Two identical gears carry the drive from a pool cleaner's turbine toward its wheels; we need 120,000 a year. All teeth are module 1, 20°.

The first gear meshes with a 12-tooth pinion (shift +0.3) at 22.5 centres, and with the second gear at 32.4. The second meshes with a 34-tooth gear (shift +0.3) at 33.5.

Each turns on a fixed 5 mm steel pin. Measured along the pin from a 9 mm wide pad on the chamber wall, a boss faces you at 15.9. The pinion's teeth run from −1.1 to 15.5, and the 34-tooth gear's from 1.4 to 13.4. The wall itself lies 1.5 behind the pad.

Tooth force is 58 N at stall; speed is about 220 rpm. Everything runs in pool water with no grease.

The centres settle the teeth. 22.5 with a 12-tooth pinion makes 33 teeth. Two such gears would stand 33 apart, so a shift of −0.3 on each brings them to 32.4, and it cancels the +0.3 of both other neighbours.

I mould the gear in acetal, which runs on a steel pin wet and ungreased. The two mesh forces on one gear add to at most about 124 N. The bore tapers both ways from its waist, so the pin lies on one half of it at best. Over 5 × 7.2 that is 3.4 MPa, still light for acetal.

The toothed face is 12 wide, level with the 34-tooth gear. Small hub ends run on pad and boss with 0.6 of end play in all, and they hold the teeth off the wall. Pockets from both sides leave a 2.5 web and a 2.4 rim under the teeth, so the walls cool evenly.

The bore is 5.2 at its waist and opens toward both ends, because two core pins form it. Its chamfers help the pin to find it.

The model, in build123d:

```python
"""Idler. Its z starts at the toothed face on the pad's side, 1.4 from the pad, and runs away from the pad.
GEAR_X and BOSS_X count from the cleaner's middle, where the pad lies at 29.6."""

from math import acos, atan2, cos, pi, radians, sin, tan
from build123d import *

WALL = 2.5  # of the mouldings
DRAFT = 0.6  # degrees
LEAD_IN = 0.5  # the chamfer of a bore that a shaft must find
PRESSURE = radians(20)
THIN = 0.1
IDLER = (33, -0.3, 17.2, 14.95)
GEAR_X, THRUST = (31, 43), 1.1  # faces of this gear's teeth and the 34-tooth gear's, and the length of the hub end that runs on the pad
PIN_RUN = 5.2
BOSS_X = 45.5


def corners(points, grow):
    """Each corner (u, v) or (u, v, radius), moved outward by grow: where it starts, its middle, its end, its centre and its turn."""
    flat = [Vector(*p[:2]) for p in points]
    way = 1 if sum(a.cross(b).Z for a, b in zip(flat, flat[1:] + flat[:1])) > 0 else -1
    found = []
    for k, point in enumerate(points):
        come, go = (flat[k] - flat[k - 1]).normalized(), (flat[(k + 1) % len(flat)] - flat[k]).normalized()
        normals = Vector(come.Y + go.Y, -come.X - go.X) * way
        at = flat[k] + normals * (grow / (1 + come.dot(go)))
        turn = atan2(come.cross(go).Z, come.dot(go))
        radius = point[2] + grow * (way if turn > 0 else -way) if len(point) > 2 and point[2] else 0
        if radius <= 0:
            found.append((at, None, at, None, turn))
            continue
        inward, reach = (go - come).normalized(), radius * tan(abs(turn) / 2)
        centre = at + inward * (radius / cos(turn / 2))
        found.append((at - come * reach, centre - inward * radius, at + go * reach, centre, turn))
    return found


def outline(points, grow=0.0, z=0.0):
    """The closed line through those corners."""
    found, up, edges = corners(points, grow), Vector(0, 0, z), []
    for (start, middle, end, _, _), after in zip(found, found[1:] + found[:1]):
        if middle is not None:
            edges.append(Edge.make_three_point_arc(start + up, middle + up, end + up))
        if (after[0] - end).length > 1e-6:
            edges.append(Edge.make_line(end + up, after[0] + up))
    return Wire(edges)


def sketch(points, plane=Plane.XY):
    """That outline as a face on a plane, to extrude."""
    face = Face(outline(points))
    return (face if face.normal_at().Z > 0 else -face).transform_shape(plane.reverse_transform)


def section(points, plane=Plane.XY):
    """Corners given as (radius, height), as a face to revolve about the plane's normal."""
    return sketch(points, Plane.XZ).transform_shape(plane.reverse_transform)


def peg(radius, start, end, at=(0, 0), plane=Plane.XY, angle=0.0):
    """A round, true to size at start, that narrows by angle toward end."""
    base = Plane(plane.from_local_coords((*at, start)), plane.x_dir, plane.z_dir * (1 if end > start else -1))
    if angle:
        return Solid.make_cone(radius, radius - abs(end - start) * tan(radians(angle)), abs(end - start), base)
    return Solid.make_cylinder(radius, abs(end - start), base)


def lead_ins(diameter, low, high):
    return [peg(diameter / 2 + LEAD_IN + 0.2, end - way * 0.2, end + way * (LEAD_IN + 0.3), angle=45) for end, way in ((low, 1), (high, -1))]


def waisted(diameter, low, high):
    """A running bore, which two core pins form from its ends."""
    middle = (low + high) / 2
    return [*(peg(diameter / 2, middle, end, angle=-DRAFT) for end in (low - 1, high + 1)), *lead_ins(diameter, low, high)]


def turned(points, plane=Plane.XY):
    """A section of (radius, height) corners, revolved about the plane's normal."""
    return Solid.revolve(section(points), 360, Axis.Z).transform_shape(plane.reverse_transform)


def polar(radius, angle):
    return radius * cos(angle), radius * sin(angle)


def half_tooth(gear, radius, thin):
    """Half the angle that an involute tooth takes at that radius."""
    pitch, involute = gear[0] / 2, lambda a: tan(a) - a
    return (pi / 2 + 2 * gear[1] * tan(PRESSURE) - thin) / (2 * pitch) + involute(PRESSURE) - involute(acos(min(pitch * cos(PRESSURE) / radius, 1)))


def gear_outline(gear, grow=0.0, z=0.0):
    """Teeth with curved flanks, the first on +x."""
    teeth, tip, root, thin = gear[0], gear[2] + grow, gear[3] + grow, THIN - 2 * grow / cos(PRESSURE)
    flank = [(r, half_tooth(gear, r, thin)) for r in (root, (root + tip) / 2, tip)]
    edges = []
    for k in range(teeth):
        rise, fall, after = ([(*polar(r, 2 * pi * n / teeth + way * a), z) for r, a in flank] for n, way in ((k, -1), (k, 1), (k + 1, -1)))
        edges += [Edge.make_three_point_arc(*rise), Edge.make_line(rise[2], fall[2]), Edge.make_three_point_arc(*fall[::-1]),
            Edge.make_line(fall[0], after[0])]
    return Wire(edges)


def toothed(gear, start, end, grow=0.0, angle=DRAFT):
    """Teeth along z, true to size at start and drafted toward end."""
    if not angle:
        return Solid.extrude(Face(gear_outline(gear, grow, start)), (0, 0, end - start))
    return Solid.make_loft([gear_outline(gear, grow, start), gear_outline(gear, grow - abs(end - start) * tan(radians(angle)), end)], ruled=True)


def gear_coring(inner, outer, low, high):
    """Ring-shaped pockets that leave a web in the middle of a gear."""
    middle = (low + high) / 2
    return [turned([(inner, face), (outer, face), (outer - 0.15, floor), (inner + 0.15, floor)])
        for face, floor in ((low, middle - WALL / 2), (high, middle + WALL / 2))]


face, hub, end = GEAR_X[1] - GEAR_X[0], PIN_RUN / 2 + 2.3, BOSS_X - GEAR_X[0] - 0.3
with BuildPart() as part:
    add(toothed(IDLER, 0, face))
    add(gear_coring(hub, IDLER[3] - 2.4, 0, face), mode=Mode.SUBTRACT)
    add([peg(hub, 0, -THRUST, angle=1), peg(hub, face, end, angle=1)])
    add(waisted(PIN_RUN, -THRUST, end), mode=Mode.SUBTRACT)

result = part.part
```
